To empty a salon head bath while the client's head still lies in it, its drain must be opened from underneath with one finger, and the closure must not get lost. From the bath's floor downward, the drain is a 24 mm bore that narrows by 0.6° a side to a hair grid 8.5 mm down; the grid is 2.5 mm thick and has a hub in its middle with an 8.3 mm hole, open to the hand below. The closure has to lift 10 mm and stay there, hold back 75 mm of shampoo water at 40 °C when shut, and come out for cleaning; 2,000 are needed a year.

If the closure lies on the floor, the bath's own weight presses it shut. So this is a plug with a 29 mm brim and a thin skirt below it, 1.5 mm in the wall and 0.3 mm a side larger than the bore, which seals.

An 8 mm stem goes down through the grid's hub to the finger. On it sits a swell of 8.8 mm. Shut, the swell is just below the hub; pushed up 10 mm, it has clicked through and rests above it. The same feature holds both positions, with no spring or chain.

Below that a 10.4 mm knob meets the hub's underside at full lift and keeps the plug in the bath. Its tapered end lets it be pulled through the hub when wet, which only a soft material allows. The taper alone would leave nothing to pull: it jams where it reaches 8.3 mm, 2.3 mm from its lower end, and the hub is 2.5 mm thick. So it runs out into a tail 7 mm thick and 10 mm long, of which 9.8 mm then hangs below the grid for finger and thumb. For cleaning, the plug comes out upward; there the knob's shoulder leads, and the taper is no help. A square shoulder, 1.05 mm a side wider than the hole, would catch under the hub. So it has a bevel of 1 mm at 45°, which leaves it 8.4 mm across at the top, and it still meets the hub at full lift. I press the whole plug in silicone. It is parted at the brim, so the flash stays off the sealing band.

CAD program (FreeCAD, mm):

```python
"""Drain plug. Lies on the bowl's floor, where the bath presses it shut. A finger under the bowl pushes it up by its stem, whose swell clicks through the grid's hub
and keeps it open or shut; the knob keeps it in the bowl, and the tail is there to pull the knob through the hub."""

import math
import FreeCAD as App
import Part
from FreeCAD import Vector

RIB_DRAFT = 0.6  # on ribs, bosses and bores
BOWL_WALL = 3
SUMP_D = 24
SUMP_DEPTH = 8
GRID_T = 2.5
STOPPER_L, STOPPER_WALL, STOPPER_SQUEEZE, STOPPER_BRIM, STOPPER_LIFT = 5, 1.5, 0.3, (29, 2.2), 10
STOPPER_STEM_D, STOPPER_SWELL_D, STOPPER_RAMP, STOPPER_KNOB = 8, 8.8, 1, (10.4, 2, 8)  # the knob: across, its straight with the bevel, and its length down to the tail
STOPPER_BEVEL, STOPPER_TAIL_L = 1, 10  # the bevel leads the knob up through the hub, for cleaning


def tan(degrees):
    return math.tan(math.radians(degrees))


def turned(*profile):
    """Revolves (radius, z) corners about Z."""
    points = [Vector(r, 0, z) for r, z in profile]
    section = Part.Face(Part.makePolygon(points + points[:1]))
    return section.revolve(Vector(0, 0, 0), Vector(0, 0, 1), 360)


GRID_DEPTH = BOWL_WALL + SUMP_DEPTH - GRID_T  # from the floor down to the grid

root, lip = SUMP_D / 2 - 0.2, SUMP_D / 2 + STOPPER_SQUEEZE - STOPPER_L / 2 * tan(RIB_DRAFT)
(brim_d, brim_t), (knob_d, knob_straight, knob_l), stem, swell = STOPPER_BRIM, STOPPER_KNOB, STOPPER_STEM_D / 2, STOPPER_SWELL_D / 2
shut, lifted = -GRID_DEPTH - GRID_T, -GRID_DEPTH - STOPPER_LIFT  # the hub's underside when the plug is shut, and its top when it is lifted
knob = shut - STOPPER_LIFT
plug = turned((0, brim_t), (root, brim_t), (brim_d / 2, 0.6), (brim_d / 2, 0), (root, 0), (lip, -2), (lip, 1.5 - STOPPER_L), (lip - 0.8, -STOPPER_L),
              (lip - STOPPER_WALL, -STOPPER_L), (lip - STOPPER_WALL, -2), (root - STOPPER_WALL, 0), (stem, 0), (stem, shut), (swell, shut - STOPPER_RAMP),
              (swell, lifted + STOPPER_RAMP), (stem, lifted), (stem, knob), (knob_d / 2 - STOPPER_BEVEL, knob), (knob_d / 2, knob - STOPPER_BEVEL), (knob_d / 2, knob - knob_straight),
              (stem - 0.5, knob - knob_l), (stem - 0.5, knob - knob_l - STOPPER_TAIL_L), (0, knob - knob_l - STOPPER_TAIL_L))

result = plug
Part.show(result)
```
